A trailing caster carries the front of a 26 kg robot, and its wheel hangs between two legs, 80 legs a year. With the origin on the swivel axis at the top of the fork's crown, the crown is a steel plate 100 long, 100 wide and 6 thick, and the legs stand against its two sides. The wheel, 260 across and 85 wide, turns on an M12 bolt 80 behind and 142 below that point; spacers clamp the legs 100 apart. The hull passes 9 above the crown. A kerb blow puts 500 N on each leg, back and up at 45°, and scrubbing adds about 35 N sideways at the axle. Used outdoors, on wet ground and gravel.

The leg is a flat plate, laser-cut from 3 mm S355, which welds readily to the steel crown and is painted with it.

Its top edge is as long as the crown, 100 mm, and gives the longest possible weld. There the kerb blow makes 354 × (142 + 80) mm = 79 N·m, and a 100 × 3 section takes it at 16 MPa. From the crown the outline sweeps back to the axle and narrows as the bending falls.

Sideways the plate is much weaker, so I check that load too. With both ends held, 35 N × 71 mm = 2.5 N·m acts on a section about 55 × 3, roughly 30 MPa.

The axle hole is 12.5 mm, an easy fit for the M12 bolt, with about 10 mm of steel round it at the least. Corners below the crown are rounded to 14 mm, so that nothing sharp swings round with the wheel.

The model, in CadQuery:

```python
"""Fork leg. Lies flat, with x forward from the swivel axis and y up from the crown."""

import cadquery as cq

TYRE_D = 260
AXLE_Z = TYRE_D / 2
TRAIL = 80
LEG_T = 3
FORK_TOP = 272
CROWN_L = 100
FORK_EYE = 18

half, drop = CROWN_L / 2, AXLE_Z - FORK_TOP
leg = (
    cq.Workplane("XY")
    .polyline([(half, 0), (-half, 0), (-half, -28), (-TRAIL - FORK_EYE - 2, drop + 2), (-TRAIL - 8, drop - FORK_EYE),
               (-TRAIL + 14, drop - FORK_EYE),
               (22, -56), (half, -14)])
    .close()
    .extrude(LEG_T / 2, both=True)
    .edges("|Z and (not >Y)").fillet(14)
    .edges("|Z and >Y").fillet(1)
    .cut(cq.Workplane("XY").center(-TRAIL, drop).circle(6.25).extrude(LEG_T, both=True))
)

result = leg
```
